The pod of a survey drone ends in an opening 60 mm wide that reaches 17 mm above its seam and 32 below; a nose must close it, run out to a blunt tip about 14 x 12 mm some 48 mm ahead, and hold a pitot tube 9 mm thick on the seam's centreline, with its hoses joined from inside. The lower shell is fixed and 1.6 mm thick, but the upper one is a hood that comes off for battery changes: its tongue, 14 wide and 4 thick, reaches 8 mm forward at 8 to 12 mm above the seam, must be held down against about 20 N of suction, and is drawn out with the hood tilted 8°. Fifty a year, in rain at 25 m/s.

The pitot tube should keep its aim when the hood is lifted, so the nose belongs to the lower shell alone. A spigot below the seam reaches 10 mm into that shell and is bonded there, with a shallow groove at its root for surplus glue. The shell widens behind its opening, and the spigot with it, to about 66 mm against 56 inside the opening; so the nose is lowered in from above while the shell is open, not pushed in from ahead. Above the seam nothing is fixed.

The outside is a double curve, with a bore and a pocket inside, and only fifty are needed a year. That is a job for PA12 powder printing, which needs no tool.

The pitot bore is 9.2 mm and runs right through, so the hoses reach the tube's back end. Above it lies the pocket for the hood's tongue, 15 mm wide. Its roof is 0.3 mm over the tongue and holds the hood down. Below the tongue it has 1.7 mm of room, which lets the tongue out at a tilt. That still leaves 1.7 mm of nylon between pocket and bore.

The part in CadQuery (millimetres):

```python
"""Nose cap. Bonded into the belly, so that the pitot tube stays when the hood comes off; a pocket takes the hood's tongue.
y points forward, with the pod's opening at y = 1320; z = 0 is the seam"""

from math import hypot, radians, tan
import cadquery as cq

POD_WALL = 1.6
BOND = 0.1
SPIGOT = 10  # lap of the spigot inside the lower shell
GLUE_RELIEF = 1.5  # groove at the root of the nose cap's spigot
POD_ROWS = (
    (-65, 60, 62, 68, 32, 28), (-25, 64, 66, 90, 36, 30), (40, 70, 61, 122, 42, 35), (110, 74, 55, 140, 46, 40),
    (195, 77, 49, 140, 49, 40), (306, 79, 43, 140, 52, 40), (418, 79, 41, 140, 54, 40), (474, 79, 43, 140, 54, 40),
    (510, 79, 50, 140, 54, 40), (545, 79, 63, 140, 54, 40), (585, 80, 72, 140, 54, 40), (780, 82, 72, 140, 54, 40),
    (920, 87, 72, 140, 52, 40), (1020, 96, 68, 138, 44, 40), (1110, 101, 56, 130, 30, 36), (1185, 92, 43, 110, 16, 26),
    (1255, 62, 29, 72, 7, 12), (1320, 30, 17, 32, 3, 4), (1368, 7, 6, 6, 1, 1))
NOSE_Y = 1320
NOSE_TIP = POD_ROWS[-1][0]
POD_DRAFT, POD_FULLNESS = 4, 0.72
PROBE = (9, 185)
HOOD_TONGUE = (14, 8, 4)
HOOD_TONGUE_Z = 8


def faired(rows, x):
    """The row at x, on smooth curves through the rows that never overshoot them."""
    k = min(max(sum(r[0] <= x for r in rows) - 1, 0), len(rows) - 2)
    h = rows[k + 1][0] - rows[k][0]
    t, out = (x - rows[k][0]) / h, []
    for i in range(1, len(rows[0])):
        p, q, r = ((rows[j + 1][i] - rows[j][i]) / (rows[j + 1][0] - rows[j][0]) for j in (max(k - 1, 0), k, min(k + 1, len(rows) - 2)))
        m0, m1 = (2 * a * b / (a + b) if a * b > 0 else 0 for a, b in ((p, q), (q, r)))
        out.append((1 + 2 * t) * (1 - t) ** 2 * rows[k][i] + t * (1 - t) ** 2 * h * m0 + t * t * (3 - 2 * t) * rows[k + 1][i] + t * t * (t - 1) * h * m1)
    return out


def steps(a, b, n):
    return [a + (b - a) * k / n for k in range(n + 1)]


def spline(points):
    return cq.Edge.makeSpline(points, parameters=steps(0, 1, len(points) - 1))


def pod_points(y, side, inset=0):
    """(x, height) from the seam round the shoulder to the flat."""
    def plain(y, t):
        w, top, bottom, flat_top, flat_bottom = faired(POD_ROWS, y)
        h, f = (top, flat_top) if side > 0 else (bottom, flat_bottom)
        lean = POD_FULLNESS * h * tan(radians(POD_DRAFT))
        poles = (cq.Vector(w, 0), cq.Vector(w - lean, POD_FULLNESS * h), cq.Vector(f + POD_FULLNESS * (w - lean - f), h), cq.Vector(f, h))
        return sum((p * k for p, k in zip(poles, ((1 - t) ** 3, 3 * t * (1 - t) ** 2, 3 * t * t * (1 - t), t ** 3))), cq.Vector())
    points = []
    for t in steps(0, 1, 8):
        way = (plain(y, t + 1e-4) - plain(y, t - 1e-4)).normalized()
        out = cq.Vector(way.y, -way.x)
        point = plain(y, t) - out * (inset * hypot(1, out.dot(plain(y + 0.5, t) - plain(y - 0.5, t))))
        points.append((point.x, point.y if t else 0))
    return points


def pod_run(y, side, inset=0):
    """The top (1) of the pod's section, from right to left, or its bottom (-1), from left to right."""
    first = [cq.Vector(side * x, y, side * z) for x, z in pod_points(y, side, inset)]
    second = [cq.Vector(-p.x, p.y, p.z) for p in first[::-1]]
    return [spline(first), cq.Edge.makeLine(first[-1], second[0]), spline(second)]


def whole_section(y):
    return cq.Wire.assembleEdges(pod_run(y, 1) + pod_run(y, -1))


def half_section(y, side, inset):
    """The top (1) or bottom (-1) of the pod's section, closed along the seam."""
    run = pod_run(y, side, inset)
    return cq.Wire.assembleEdges(run + [cq.Edge.makeLine(run[-1].endPoint(), run[0].startPoint())])


def pod_room(y0, y1, side, inset=POD_WALL + 1.5 * BOND):
    """A short length of the room inside the pod's top (1) or bottom (-1)."""
    return cq.Solid.makeLoft([half_section(y, side, inset) for y in steps(y0, y1, 4)])


nose = cq.Solid.makeLoft([whole_section(y) for y in steps(NOSE_Y + 2 * BOND, NOSE_TIP, 4)])
spigot = pod_room(NOSE_Y - SPIGOT, NOSE_Y - GLUE_RELIEF, -1)
neck = cq.Solid.extrudeLinear(
    half_section(NOSE_Y + 1, -1, POD_WALL + 2 * BOND), [], cq.Vector(0, -(GLUE_RELIEF + 2), 0))
pocket = (
    cq.Workplane("XY", origin=(0, NOSE_Y, HOOD_TONGUE_Z + HOOD_TONGUE[2] + 0.3))
    .rect(HOOD_TONGUE[0] + 1, 2 * HOOD_TONGUE[1] + 2)
    .extrude(-(HOOD_TONGUE[2] + 2))
)
bore = cq.Workplane("XZ", origin=(0, NOSE_Y, 0)).circle(PROBE[0] / 2 + BOND).extrude(50, both=True)

result = (
    cq.Workplane(obj=nose)
    .union(cq.Workplane(obj=spigot))
    .union(cq.Workplane(obj=neck))
    .cut(pocket)
    .cut(bore)
)
```
